In a lifting exoskeleton, this part links the driven shoulder shaft to the arm, which swings freely outward. The datum is the shaft flange's face, on the shaft's axis.
- Shaft flange, 78 mm across: M8 threads at ±28 fore and aft, ±14 up and down; a 6 mm pin 28 above; a 30 mm spigot, 3 high.
- Swing axis: fore and aft, 80 mm out and 35 below. A 25 mm shaft clamps this part between two spacers, 40 mm apart.
- The arm's fork is 44 mm wide. Its flat floor lies 34 mm from the swing axis, square to the arm. The swing must stop at 0° and at 45° outward.
- An oil block sits 50 mm above the axis, on M6 screws 38 and 72 out. A junction box goes on the rear, on one M4 screw 78 out and 36 above the shaft's axis.
- Load: 300 N at the hand, 653 mm from the swing axis, in any arm position.

Ten are needed a year, for left and right arms.

The arm's fork asks for a 40 mm tongue, and the shaft asks for a flange, so I mill both from one block of 7075-T6. A bolted joint between them would only add play.

With the arm forward and swung out, the load hangs 530 mm beyond the flange plate: 159 N·m. In that position it bends the tongue across its 40 mm thickness. A window leaves an upper and a lower web, together about 40 mm high: 159,000 / (40 × 40² / 6) = 15 MPa. The load also hangs 497 mm ahead of the shaft, and twists the tongue with 149 N·m. The webs, 74 mm apart, take that as 2,000 N each, which bends the 19 mm upper one along the 60 mm window: 2,000 × 30 / (19 × 40² / 6) = 12 MPa more, so 27 MPa in all. Strength isn't the limit; the section is there for stiffness.

The stops need no extra pieces. The tongue's two lower corners lie so that the fork's floor meets one at 0° and the other at 45°. Between them a flat passes 26 mm from the axis, which leaves 13.5 mm of metal under the bore.

The flange plate is 12 mm thick. Box threads are cut on both sides, so one part fits either arm.

The model, in OpenSCAD:

```openscad
// Shoulder yoke. The two lower corners of its tongue stop the swing.
//
// x runs outward from the wearer's middle, so the shaft flange's face lies at x = 242. The shaft's axis is y = z = 0, with z up and, on the left arm, y to the rear.

$fn = 96;
eps = 0.01;

SWING_X = 322;
SWING_DROP = 35;
SWING_MAX = 45;
LEAD_IN = 0.5;
DOWEL_D = 6;
DOWEL_LENGTH = 16;
DIAMOND_SHANK = 6;
BEARING_BORE = 25;  // 6005
HIP_HALF = 20;
SHAFT_PLAY = 0.04;
FLANGE_X = 242;
SPIGOT_D = 30;
SPIGOT_H = 3;
YOKE_BASE = 254;
YOKE_TOP = 50;
YOKE_SCREW_CLEARANCE = 9;  // M8
YOKE_SCREWS = [for (y = [-28, 28], z = [-14, 14]) [y, z]];
YOKE_DOWEL_Z = 28;
ARM_BLOCK_SCREWS_X = [280, 314];
SWING_CROTCH = 34;
BOX_SCREW = [320, HIP_HALF, 36];

near = SWING_CROTCH * tan(SWING_MAX / 2);


// The holes run along +z from the face at z = 0.

module drilled_hole(d, depth, core, drilled) {
    rotate_extrude()
        polygon([[0, -eps], [d / 2, -eps], [d / 2, depth], [core / 2, depth],
                 [core / 2, drilled], [0, drilled + core / 2 / tan(59)]]);
}

// Thread and tapping drill.
module tapped_hole(d, pitch, length, grip) {
    depth = length - grip + 2 * pitch;
    drilled_hole(d, depth, d - pitch, depth + 2 * pitch);
}

// Each has a floor, so that no pin can walk out.
module dowel_hole(depth) {
    drilled_hole(DOWEL_D, depth + 0.4, DOWEL_D - 0.2, depth + 1.2);
}

module spigot_hole() {
    r = SPIGOT_D / 2;
    depth = SPIGOT_H + 1;
    rotate_extrude()
        polygon([[0, -eps], [r + LEAD_IN + eps, -eps], [r, LEAD_IN], [r, depth], [0, depth]]);
}

// A bore through a piece that reaches half to each side, with a lead-in at both ends.
module through(d, half, lead = LEAD_IN) {
    r = d / 2;
    rotate_extrude()
        polygon([[0, -half - eps], [r + lead + eps, -half - eps], [r, lead - half],
                 [r, half - lead], [r + lead + eps, half + eps], [0, half + eps]]);
}

module tongue_outline() {
    offset(r = -20) offset(delta = 20)
        polygon([[FLANGE_X, -36], [YOKE_BASE + 12, -36],
                 [SWING_X - near, -SWING_DROP - SWING_CROTCH],
                 [SWING_X + SWING_CROTCH, -SWING_DROP - near],
                 [SWING_X + 4, YOKE_TOP], [FLANGE_X, YOKE_TOP]]);
}

module window_outline() {
    hull()
        for (at = [[276, -12], [292, -14], [314, 5], [310, 20], [276, 20]])
            translate(at) circle(r = 11);
}


difference() {
    union() {
        translate([FLANGE_X, -38, -36])
            cube([YOKE_BASE - FLANGE_X, 76, YOKE_TOP + 36]);
        rotate([90, 0, 0])
            linear_extrude(height = 2 * HIP_HALF, center = true)
                tongue_outline();
    }

    rotate([90, 0, 0])
        linear_extrude(height = 2 * HIP_HALF + 2 * eps, center = true)
            window_outline();

    translate([SWING_X, 0, -SWING_DROP])
        rotate([90, 0, 0])
            through(BEARING_BORE + SHAFT_PLAY, HIP_HALF);

    translate([FLANGE_X, 0, 0])
        rotate([0, 90, 0])
            spigot_hole();

    for (at = YOKE_SCREWS)
        translate([FLANGE_X - eps, at[0], at[1]])
            rotate([0, 90, 0])
                cylinder(d = YOKE_SCREW_CLEARANCE, h = YOKE_BASE - FLANGE_X + 2 * eps);

    translate([FLANGE_X, 0, YOKE_DOWEL_Z])
        rotate([0, 90, 0])
            dowel_hole(DOWEL_LENGTH - DIAMOND_SHANK);

    for (x = ARM_BLOCK_SCREWS_X)
        translate([x, 0, YOKE_TOP])
            rotate([180, 0, 0])
                tapped_hole(d = 6, pitch = 1, length = 30, grip = 20);

    for (side = [0, 1])
        mirror([0, side, 0])
            translate(BOX_SCREW)
                rotate([90, 0, 0])
                    tapped_hole(d = 4, pitch = 0.7, length = 10, grip = 3);
}
```
